A small spray pump has a rubber impeller, and this is the core that the rubber is moulded round. It passes the shaft's torque to the rubber.

- Shaft: a hexagon, 6 mm across flats, ending at a shoulder. The core must sit on it without rattle, and come off for a new impeller.
- Rubber: hub 22 mm across and 16.8 mm long. Its end faces rub on the pump's walls, and the core must not touch them.
- Torque: 0.51 N·m in steady running, 1.5 N·m at most, at 1,000 rpm.

Crop chemicals reach every surface. Two pumps a machine make 3,000 cores a year.

Torque enters by a hexagon, so I let it leave by one too. The core is a length of hexagon bar, 14.29 mm across flats. The rubber can't slip round it even if the bond ages. At 1.5 N·m the bond itself sees only about 0.27 MPa. Across its corners the bar is 16.5 mm, which leaves 2.75 mm of rubber in the hub.

It is 15.8 mm long, 0.5 mm short of the rubber at each end, so only rubber touches the pump's walls.

The bore is a broached hexagon of 6.02 mm. That is 0.02 mm over the shaft's size, so the core slides off by hand. A bore of 5.98 mm would hold without play, but between steel parts this small it is a heavy press, and the core wouldn't come off for a new impeller. Even at 85 MPa, where soft 316 starts to yield round the bore, it takes about 4 kN to pull off. At 6.02 mm the torque takes up the 0.02 mm of play, and the pump's walls keep the rubber in place endways.

Stainless 316 stands the chemicals. Standard bar needs only sawing, drilling and broaching. Turning a round core would cost more and lose the grip.

CAD program (build123d, mm):

```python
"""Impeller core. The rubber is cured onto it; it slides onto the shaft's hexagon, up to its shoulder."""

import math
from build123d import *

CUT = Mode.SUBTRACT
SQUEEZED = 0.8
PUMP_DEEP = 16
CORE_FLATS = 14.287
DRIVE_FLATS = 6


def polar(radius, degrees):
    return radius * math.cos(math.radians(degrees)), radius * math.sin(math.radians(degrees))


def circle_of(radius, count, first=0):
    return [polar(radius, first + 360 * k / count) for k in range(count)]


def outline(points, plane=Plane.XY):
    """A face through (x, y) or (x, y, corner radius)."""
    flat = [p[:2] for p in points]
    turning = sum(a[0] * b[1] - a[1] * b[0] for a, b in zip(flat, flat[1:] + flat[:1]))
    with BuildSketch(plane) as sketch:
        Polygon(*(flat if turning > 0 else flat[::-1]), align=None)
        for x, y, radius in (p for p in points if len(p) > 2 and p[2]):
            fillet(sketch.vertices().sort_by_distance((x, y, 0))[0], radius)
    return sketch.sketch


def level(z):
    return Plane.XY.offset(z)


def hexagon(flats, z0, z1, mode=Mode.ADD):
    extrude(outline(circle_of(flats / math.sqrt(3), 6), level(z0)), z1 - z0, mode=mode)


IMPELLER_HIGH, CORE_SHORT = PUMP_DEEP + SQUEEZED, 0.5
CORE_LONG, CORE_BORE = IMPELLER_HIGH - 2 * CORE_SHORT, DRIVE_FLATS + 0.02  # play, so that it comes off by hand

with BuildPart() as part:
    hexagon(CORE_FLATS, 0, CORE_LONG)
    hexagon(CORE_BORE, 0, CORE_LONG, CUT)

result = part.part
```
